- Joins the end of a copper cooling tube to a push-in hose fitting on a welding-gun actuator.
- Tube: 10 mm outside, 1 mm wall, held permanently in the part, 8 mm deep.
- Fitting: G1/4 male thread 7 mm long, in line with the tube, sealing on the part's end face. Its hexagon is 17 mm.
- The fitting may be changed in service; the tube must not twist then.
- Water at 6 bar. Narrowing the tube's 8 mm bore would cost flow.
- Length: up to 25 mm. The neighbouring tube end is 44.8 mm away.
- 800 a year.

A permanent watertight joint to a copper tube suggests brazing, and copper takes the braze as readily as the tube does. The part is turned from 17 mm hexagon bar, so the flats for a counter-spanner come with the stock. They take the torque when the fitting is changed.

The socket is 10.1 mm wide and 8 mm deep, which leaves a thin gap for the silver braze. Outside, the neck is turned to 13 mm, which leaves 1.45 mm of wall round the joint and less metal for the torch to heat. The hexagon gets hot too, as copper spreads the heat within seconds, and the whole part comes out soft. The fitting goes in only when it has cooled.

At the other end the G1/4 thread is 9 mm deep for the fitting's 7 mm, so the fitting closes on its face seal before it runs out of thread. Between socket and thread an 8 mm hole carries on the tube's full bore. Total length is 21.5 mm.

The part in FreeCAD (millimetres):

```python
"""Tube adapter."""

import math
import FreeCAD as App
import Part
from FreeCAD import Vector

EDGE = 0.5
TUBE_D = 10
TUBE_WALL = 1
ADAPTER_L, ADAPTER_SOCKET, ADAPTER_NECK_D, ADAPTER_FLATS, ADAPTER_HEX_L, BRAZE_GAP = 21.5, 8, 13, 17, 11, 0.1
G14_D = 13.16
G14_PITCH = 1.337
ADAPTER_THREAD_L, ADAPTER_DRILL_L = 9, 11.2
ADAPTER_OUTSIDE = [(ADAPTER_NECK_D / 2 - EDGE, 0), (ADAPTER_NECK_D / 2, EDGE), (ADAPTER_NECK_D / 2, ADAPTER_SOCKET), (ADAPTER_FLATS / 2, ADAPTER_SOCKET), (ADAPTER_FLATS / 2 + 1.5, ADAPTER_SOCKET + 1),
                   (ADAPTER_FLATS / 2 + 1.5, ADAPTER_SOCKET + ADAPTER_HEX_L - 1), (ADAPTER_FLATS / 2 - 0.2, ADAPTER_SOCKET + ADAPTER_HEX_L), (ADAPTER_FLATS / 2 - 0.2, ADAPTER_L)]
ADAPTER_WAY_D = TUBE_D - 2 * TUBE_WALL


def section(points):
    """A closed half section, to be revolved about z."""
    corners = [Vector(x, 0, z) for x, z in points]
    return Part.Face(Part.makePolygon(corners + corners[:1]))


def filled(points):
    """A half section that is closed along the axis."""
    return section([(0, points[0][1]), *points, (0, points[-1][1])])


def tapped(d, thread, depth, pitch):
    """A blind tapped hole from z = 0 down: the thread at its major diameter, the core drilled flat to depth."""
    core = Part.makeCylinder((d - pitch) / 2, depth, Vector(0, 0, -depth))
    return core.fuse(Part.makeCylinder(d / 2, thread, Vector(0, 0, -thread))).removeSplitter()


corner_r = ADAPTER_FLATS / 2 / math.cos(math.radians(30))
corners = [Vector(corner_r * math.cos(math.radians(60 * i)), corner_r * math.sin(math.radians(60 * i)), 0) for i in range(6)]
adapter = Part.Face(Part.makePolygon(corners + corners[:1])).extrude(Vector(0, 0, ADAPTER_L))
outside = filled(ADAPTER_OUTSIDE).revolve(Vector(0, 0, 0), Vector(0, 0, 1), 360)
adapter = adapter.common(outside).removeSplitter()
adapter = adapter.cut(Part.makeCylinder(ADAPTER_WAY_D / 2, ADAPTER_L))
adapter = adapter.cut(Part.makeCylinder((TUBE_D + BRAZE_GAP) / 2, ADAPTER_SOCKET))
adapter = adapter.cut(tapped(G14_D, ADAPTER_THREAD_L, ADAPTER_DRILL_L, G14_PITCH).translated(Vector(0, 0, ADAPTER_L)))

result = adapter.removeSplitter()
Part.show(result)
```
